- Bolts a servo motor to a gearbox and keeps their shafts in line.
- Datum: the motor's face, on the axis; distances run toward the gearbox.
- Motor: 130 mm square face, pilot 109.96 mm across and 3.5 high, four M8 bolts on a 145 mm circle at 45°, with nuts on the gearbox side.
- Gearbox: round face of 90 mm at 33 mm. Six M6 threads, 12 mm deep, on a 75 mm circle, the first at 30°. A spigot of 62.96 mm reaches back from this face to 7.2 mm.
- The gearbox screws are tightened before the motor goes on.
- Loads: motor and brake of 6 kg, 11.4 N·m, and 250 N down, 110 mm behind the datum.
- 3,000 a year.

With the motor off, its side is open, so the six M6 screws go in from there. Their heads sit on a 6 mm floor and M6 x 16 screws reach 10 mm into the gearbox.

On a 75 mm circle those heads extend to a radius of 42.5 mm, while the neck's inside is 41.5 there. The wall is scalloped at each screw, and bulges outside give the metal back. The neck itself tapers from 96 to 90 mm, which also lets the die open.

Alignment rests on two turned bores: 110 mm, 4.5 deep, for the motor's pilot, and 63 mm for the gearbox's spigot.

The leaning load gives 250 x 0.143 = 36 N·m at the gearbox face, or 320 N on the most loaded M6. A380 bears that easily, and die casting suits the number. The 12 mm plate is pocketed from the motor side down to 4 mm, and two side fins tie it to the neck.

The model, in CadQuery:

```python
"""Adapter."""

import math
import cadquery as cq

X_NECK = -173  # gearbox's face, counted from the mounting face of the gearmotor's output flange
X_MOTOR = -206  # motor's face, likewise; the model itself has it at level 0
WALL = 4  # die castings
STOCK = 0.5  # on cast faces that are machined
LEAD_IN = 0.5  # chamfer of seats, spigots and shaft steps
CLEARANCE = {3: 3.4, 4: 4.5, 5: 5.5, 6: 6.6, 8: 9}
NECK_D = 90
NECK_PCD = 75
NECK_SCREW = 6
COVER_SPIGOT_D = 63
ADAPTER_W, ADAPTER_T, ADAPTER_R = 130, 12, 6
ADAPTER_L = X_NECK - X_MOTOR
ADAPTER_ROOT_D, ADAPTER_FLOOR = 96, 27
MOTOR_PCD, MOTOR_BOLT = 145, 8
PILOT_D = 110
PILOT_DEPTH = 4.5
BULGE_PCD, BULGE_D, BULGE_END, SCALLOP_D = 77, 20.5, 29, 12
FIN_W, FIN_R, FIN_END = 4, 57, 30


def level(z):
    return cq.Workplane("XY", origin=(0, 0, z))


def polar(diameter, angles):
    return [(diameter / 2 * math.cos(math.radians(a)), diameter / 2 * math.sin(math.radians(a))) for a in angles]


SIX, CORNERS = range(30, 360, 60), range(45, 360, 90)


def drafted(diameter, places, start, end, angle, edge=0):
    """Round pins raised from level start to level end, leaning in by angle, their far edge rounded."""
    height = end - start
    end_radius = diameter / 2 - height * math.tan(math.radians(angle))
    pin = cq.Solid.makeCone(diameter / 2, end_radius, height, cq.Vector(0, 0, start))
    if edge:
        pin = pin.fillet(edge, pin.faces(">Z").Edges())
    return cq.Workplane("XY").pushPoints(places).eachpoint(lambda loc: pin.moved(loc))


def revolved(points):
    """A solid of revolution about z from (diameter, level) points."""
    return cq.Workplane("XZ").polyline([(d / 2, z) for d, z in points]).close().revolve(360, (0, 0), (0, 1))


def seat(diameter, mouth, floor, lead_in=LEAD_IN):
    """The room of a bore from its chamfered mouth to its floor."""
    way = math.copysign(1, floor - mouth)
    return revolved([(0, mouth), (diameter + 2 * lead_in, mouth), (diameter, mouth + way * lead_in), (diameter, floor), (0, floor)])


def adapter_casting():
    plate = cq.Sketch().rect(ADAPTER_W, ADAPTER_W).vertices().fillet(ADAPTER_R)
    adapter = (
        level(-STOCK)
        .placeSketch(plate)
        .extrude(ADAPTER_T + STOCK, taper=1.5)
        .faces(">Z")
        .edges()
        .fillet(1.5)
        .union(revolved([(0, ADAPTER_T), (ADAPTER_ROOT_D, ADAPTER_T), (NECK_D, ADAPTER_L + STOCK), (0, ADAPTER_L + STOCK)]))
        .edges(cq.selectors.NearestToPointSelector((0, 0, ADAPTER_T)))
        .fillet(2)
        .union(drafted(BULGE_D, polar(BULGE_PCD, SIX), ADAPTER_T, BULGE_END, 1.5, 1))
    )
    slope = cq.Plane((FIN_R, 0, ADAPTER_T), (0, 1, 0), (FIN_END - ADAPTER_T, 0, FIN_R - NECK_D / 2))
    fin = (
        cq.Workplane("XY", origin=(FIN_R - 8, 0, ADAPTER_T - 2))
        .rect(20, FIN_W + 0.6)
        .extrude(FIN_END - ADAPTER_T + 4, taper=1.5)
        .cut(cq.Workplane(slope).rect(100, 100).extrude(50))
        .faces(">X")
        .edges("not |Y")
        .fillet(1.4)
    )
    adapter = adapter.union(fin).union(fin.rotate((0, 0, 0), (0, 0, 1), 180))
    # the inside
    inside = revolved([(0, -STOCK), (PILOT_D - STOCK, -STOCK), (PILOT_D - 3 * STOCK, PILOT_DEPTH - STOCK), (PILOT_D - 10, PILOT_DEPTH - STOCK),
                       (PILOT_D - 12, ADAPTER_T - WALL), (ADAPTER_ROOT_D - 7, ADAPTER_T - WALL), (NECK_D - 7, ADAPTER_FLOOR),
                       (COVER_SPIGOT_D - STOCK, ADAPTER_FLOOR), (COVER_SPIGOT_D - 3 * STOCK, ADAPTER_L + STOCK), (0, ADAPTER_L + STOCK)])
    pockets = (
        cq.Sketch()
        .rect(ADAPTER_W - 7, ADAPTER_W - 7)
        .circle(PILOT_D / 2 + 3, mode="s")
        .rect(2 * ADAPTER_W, 15, angle=45, mode="s")
        .rect(2 * ADAPTER_W, 15, angle=-45, mode="s")
        .rect(2 * ADAPTER_W, 6, mode="s")
        .rect(6, 2 * ADAPTER_W, mode="s")
        .vertices()
        .fillet(1.2)
    )
    return (
        adapter.cut(inside)
        .cut(drafted(SCALLOP_D + 1, polar(NECK_PCD, SIX), PILOT_DEPTH, ADAPTER_FLOOR, 2))
        .cut(level(-STOCK).placeSketch(pockets).extrude(ADAPTER_T - WALL + STOCK, taper=3.5))
        .cut(drafted(6, polar(MOTOR_PCD - 21, CORNERS) + polar(MOTOR_PCD + 21, CORNERS), -STOCK, ADAPTER_T - WALL, 3.5))
    )


result = (
    adapter_casting()
    .intersect(level(0).box(2 * ADAPTER_W, 2 * ADAPTER_W, ADAPTER_L, centered=(True, True, False)))
    .cut(seat(PILOT_D, 0, PILOT_DEPTH))
    .cut(seat(COVER_SPIGOT_D, ADAPTER_L, ADAPTER_FLOOR - 1))
    .copyWorkplane(level(ADAPTER_L))
    .pushPoints(polar(MOTOR_PCD, CORNERS))
    .hole(CLEARANCE[MOTOR_BOLT])
    .pushPoints(polar(NECK_PCD, SIX))
    .hole(CLEARANCE[NECK_SCREW], ADAPTER_L - ADAPTER_FLOOR + 1)
)
```
